Job: the moving half of the end stop on a robot's base axis. 1,000 a year.

It sits on the steel flange of a reducer that turns with the arm. All radii are from the axis. The flange is free from 45 to 57.5 mm and carries M4 screws every 30° at 51 mm; their heads are sunk, and one screw may be lengthened. Behind it lie 16 mm of flanges and then an aluminium casting. Facing it, 13.5 mm away, is the fixed deck.

The opposing stop is a nose 8.5° wide that reaches inward from 69 to 58.5 mm. The axis travels 340°, and contact must come 1.5° beyond each end. The drive pushes with up to 204 N m after contact. The flange screws alone must not take this force.

The travel leaves 360 − 340 − 3 − 8.5 = 8.5° for this part where the two meet. So a nose of 8.5° reaches out to 67.7 mm, while the body below it can be wider: 42°, between 45.7 and 57.2 mm.

Contact centres at 63 mm, where 204 N m is 3.2 kN. At its root the nose is 8.5 mm wide and 12 mm thick, and bends at 3,230 × 5.9/144 = 132 MPa. Tempered 42CrMo4 bears that with a wide reserve for shock. The root corners have 1 mm radii.

Two 5 mm dowels take the force through the flanges into the casting. They stand at ±15°, midway between the flange screws and 27 mm apart, and carry about 2.2 kN each. One longer M4 in the middle only holds the piece down, its head sunk 4.2 mm.

A 12 mm thickness leaves 1.5 mm to the deck. The outline is laser-cut from tempered plate, so no later hardening distorts the reamed dowel holes.

CAD program (CadQuery, mm):

```python
"""J1 stop arc."""

import math
import cadquery as cq

SEAT = 0.02
FREE = 0.2
CLEAR = 4.5
HEAD = 7  # ISO 4762
UNIT_OD = 115
UNIT_PCD = 102
UNIT_SCREW = 4
UNIT_BODY = 90
STOP_T = 12
STOP_PIN = 5
STOP_MARGIN = 1.5
J1_RANGE = (-170, 170)
J1_RING_R = (69, 79.6)
NOSE_GAP = 1.3


def polar(r, angle):
    return r * math.cos(math.radians(angle)), r * math.sin(math.radians(angle))


def free_angle(travel):
    """What the travel and its margins leave of a turn."""
    return 360 - (travel[1] - travel[0]) - 2 * STOP_MARGIN


def ring_sector(radii, span):
    inner, outer = radii
    return (
        cq.Workplane("XY")
        .moveTo(*polar(inner, -span / 2))
        .lineTo(*polar(outer, -span / 2))
        .threePointArc((outer, 0), polar(outer, span / 2))
        .lineTo(*polar(inner, span / 2))
        .threePointArc((inner, 0), polar(inner, -span / 2))
        .close()
        .extrude(STOP_T)
    )


radii = (UNIT_BODY / 2 + 0.7, UNIT_OD / 2 - 0.3)
span = 42
pins = (-15, 15)
tip, nose_span = J1_RING_R[0] - NOSE_GAP, free_angle(J1_RANGE) / 2
root = radii[1]

plate = (
    ring_sector(radii, span)
    .union(ring_sector((sum(radii) / 2, tip), nose_span))
    .edges("|Z")
    .edges(cq.selectors.BoxSelector((root - 1, -10, 0), (root + 1, 10, STOP_T)))
    .fillet(1)
)

result = (
    plate.faces(">Z")
    .workplane(origin=(0, 0, STOP_T))
    .pushPoints([(UNIT_PCD / 2, 0)])
    .cboreHole(CLEAR, HEAD + 0.5, UNIT_SCREW + FREE)
    .pushPoints([polar(UNIT_PCD / 2 + 1, a) for a in pins])
    .hole(STOP_PIN + SEAT)
)
```
